The bent steel skirt round a robot's front needs a roof that ties it to the frame. Positions are from the axis of a laser scanner on the centreline. Inside, the skirt runs from 161 behind, 280 to each side, to corners 31 ahead and 280 out, then 107 ahead and 185 out, and meets at a blunt nose 125 ahead, rounded to 600. M8 bolts, 2 and 66 behind and 243 and 250 out, clamp the roof between 20 mm sleeves and posts with 15 kN each. The scanner, 60 mm square with ears 88 across, goes in from above. Cable bundles up to 39 thick pass 84 behind, 44 out, held by rubber grommets in the plates below and above the roof. A 12 mm screwdriver passes 122 behind, 271 out. Bolts, bundles and screwdriver occur on both sides. 120 a year.

This is a flat sheet with many passages, which laser cutting does in one go. I use 3 mm S235 and weld its rim to the skirt, whose inside it follows; the sheet then holds the skirt's shape.

Thickness is not set by the clamping. A sleeve's end, about 220 mm² net, presses with 15,000 / 220 = 68 MPa. The four bolt holes are 9 mm.

The scanner gets an opening of 64 x 92, with 2 mm all round, so it can be changed without taking the skirt off. The cable holes are 44, which leaves 2.5 mm all round; the grommets below and above keep the bundles off the bare edge. For the screwdriver I cut notches 14 wide that are open to the rim. A closed hole there would leave a sliver of 2 mm beside the skirt. The sheet is powder coated after welding.

CAD program (build123d, mm):

```python
"""Skirt top. The origin lies on the floor, 688 behind the scanner's axis; +x is the rear, and z is the height above the floor."""

import math
from build123d import *

SUB = Mode.SUBTRACT
SIDES = (-1, 1)
Z = Vector(0, 0, 1)
PLAN = Plane.XY
CLEAR = {3: 3.4, 4: 4.5, 5: 5.5, 6: 6.6, 8: 9, 10: 11}  # clearance holes


def oblong(u0, u1, v0, v1, r=0):
    return [(u0, v0, r), (u1, v0, r), (u1, v1, r), (u0, v1, r)]


def shifted(corners, by, closed=True):
    """The corners of an outline whose sides have moved to their left by so much; the radii follow."""
    points, out = [Vector(c[0], c[1]) for c in corners], []
    for k, p in enumerate(points):
        before = p - points[k - 1] if closed or k else points[1] - p
        after = points[(k + 1) % len(points)] - p if closed or k + 1 < len(points) else before
        a, b = before.normalized(), after.normalized()
        q = p + Z.cross(a + b) * (by / (1 + a.dot(b)))
        turn, r = a.cross(b).Z, corners[k][2] if len(corners[k]) > 2 else 0
        out.append((q.X, q.Y, max(r - math.copysign(1, turn) * by, 0) if abs(turn) > 1e-9 else 0))
    return out


def run(corners, closed=True):
    """Lines and tangent arcs through rounded corners."""
    points, spans = [Vector(c[0], c[1]) for c in corners], []
    for k, p in enumerate(points):
        r = corners[k][2] if len(corners[k]) > 2 and (closed or 0 < k < len(points) - 1) else 0
        if not r:
            spans.append((p, None, p))
            continue
        a, b = (p - points[k - 1]).normalized(), (points[(k + 1) % len(points)] - p).normalized()
        half = math.radians(a.get_angle(b)) / 2
        spans.append((p - a * r * math.tan(half), p + (b - a).normalized() * r * (1 / math.cos(half) - 1), p + b * r * math.tan(half)))
    edges = []
    for k, (start, middle, end) in enumerate(spans):
        if middle is not None:
            edges.append(Edge.make_three_point_arc(start, middle, end))
        following = spans[(k + 1) % len(spans)][0]
        if (closed or k + 1 < len(spans)) and (following - end).length > 1e-6:
            edges.append(Edge.make_line(end, following))
    return edges


def outline(corners, inset=0):
    """A face from rounded corners, smaller all round by inset."""
    if sum(a[0] * b[1] - b[0] * a[1] for a, b in zip(corners, [*corners[1:], corners[0]])) < 0:
        corners = corners[::-1]
    return Face(Wire(run(shifted(corners, inset) if inset else corners)))


def prism(plane, shape, low, high, mode=Mode.ADD):
    """Extrudes an outline or a face from low to high along the plane's normal."""
    face = outline(shape) if isinstance(shape, list) else shape
    return extrude(plane.offset(low) * face, amount=high - low, dir=plane.z_dir, mode=mode)


def rods(places, d, low, high, mode=Mode.ADD):
    """A cylinder at each place (a Location, or a point in the plan), from low to high along its z."""
    spots = [(p if isinstance(p, Location) else Pos(*p)) * Pos(0, 0, (low + high) / 2) for p in places]
    with Locations(*spots):
        Cylinder(d / 2, high - low, mode=mode)


def holes(places, d, low, high):
    rods(places, d, low, high, SUB)


def both(points):
    """Points of the plan on both sides."""
    return [(x, s * y) for x, y in points for s in SIDES]


COWL_WALL = 4
COWL_ROWS = [(295, -814, 184, 96, 281, 2.6, 16, 24), (400, -803, 192, 106, 281, 2.6, 18, 26), (490, -794, 199, 112, 279, 2.6, 24, 34), (590, -785, 203, 92, 260, 5.5, 36, 55),
             (670, -778, 203, 78, 250, 7.5, 50, 70), (745, -771, 203, 78, 250, 7.5, 50, 70), (820, -764, 203, 78, 250, 7.5, 50, 70), (866, -762, 202, 82, 249, 7.3, 54, 72)]


def eased(rows, count):
    """Evenly spaced rows on curves that pass through the given ones without overshooting."""
    rates = [[(v - u) / (b[0] - a[0]) for u, v in zip(a, b)] for a, b in zip(rows, rows[1:])]
    slopes = [rates[0], *([2 * p * q / (p + q) if p * q > 0 else 0 for p, q in zip(a, b)] for a, b in zip(rates, rates[1:])), rates[-1]]
    out = []
    for i in range(count):
        at = rows[0][0] + (rows[-1][0] - rows[0][0]) * i / (count - 1)
        k = min(sum(at >= r[0] for r in rows) - 1, len(rows) - 2)
        h = rows[k + 1][0] - rows[k][0]
        t = (at - rows[k][0]) / h
        out.append([(1 + 2 * t) * (1 - t) ** 2 * a + t * (1 - t) ** 2 * h * p + t * t * (3 - 2 * t) * b + t * t * (t - 1) * h * q for a, b, p, q in zip(rows[k], rows[k + 1], slopes[k], slopes[k + 1])])
    return out


def cowl_at(z):
    """The cowl's level section at that height."""
    return min(eased(COWL_ROWS, 572), key=lambda row: abs(row[0] - z))[1:]


def cowl_half(x, z):
    nose, _, depth, corner, flank, *_ = cowl_at(z)
    return corner + (x - nose - depth) * math.tan(math.radians(flank))


POSTS, POST_Z = both([(-686, 243), (-622, 250)]), (291, 320)
LIDAR_X = -688
LOOM_HOLES, LOOM_D = both([(-604, 44)]), 44


def driver_ways(low, high):
    """Notches through which the cowl's screws go straight up on their driver."""
    for x, y, _ in (place.position for place in COWL_BLOCKS):
        prism(PLAN, oblong(x - 7, x + 7, y - math.copysign(7, y), y * 1.1, 6), low, high, SUB)


def nose_path(half, r):
    """From the left rear round the nose to the right rear, so that its left is the outside."""
    return [*((u, -v, *k) for u, v, *k in half[:-1]), (*half[-1], r), *half[-2::-1]]


SKIRT = nose_path([(-527, 280), (-719, 280, 10), (-795, 185, 18), (-813, 0)], 600)  # its inside
BASE_T = 8
BASE_TOP = POST_Z[1] + BASE_T
COWL_SCREW_X = -566
COWL_BLOCKS = [Location((COWL_SCREW_X, s * (cowl_half(COWL_SCREW_X, BASE_TOP + 10) - COWL_WALL - 12.25), BASE_TOP), (0, 0, s * cowl_at(BASE_TOP + 10)[4])) for s in SIDES]

with BuildPart() as top:
    prism(PLAN, SKIRT, POST_Z[0] - 3, POST_Z[0])
    prism(PLAN, oblong(LIDAR_X - 32, LIDAR_X + 32, -46, 46, 6), 280, 300, SUB)
    holes(POSTS, CLEAR[8], 280, 300)
    driver_ways(280, 300)
    holes(LOOM_HOLES, LOOM_D, 280, 300)

result = top.part
```
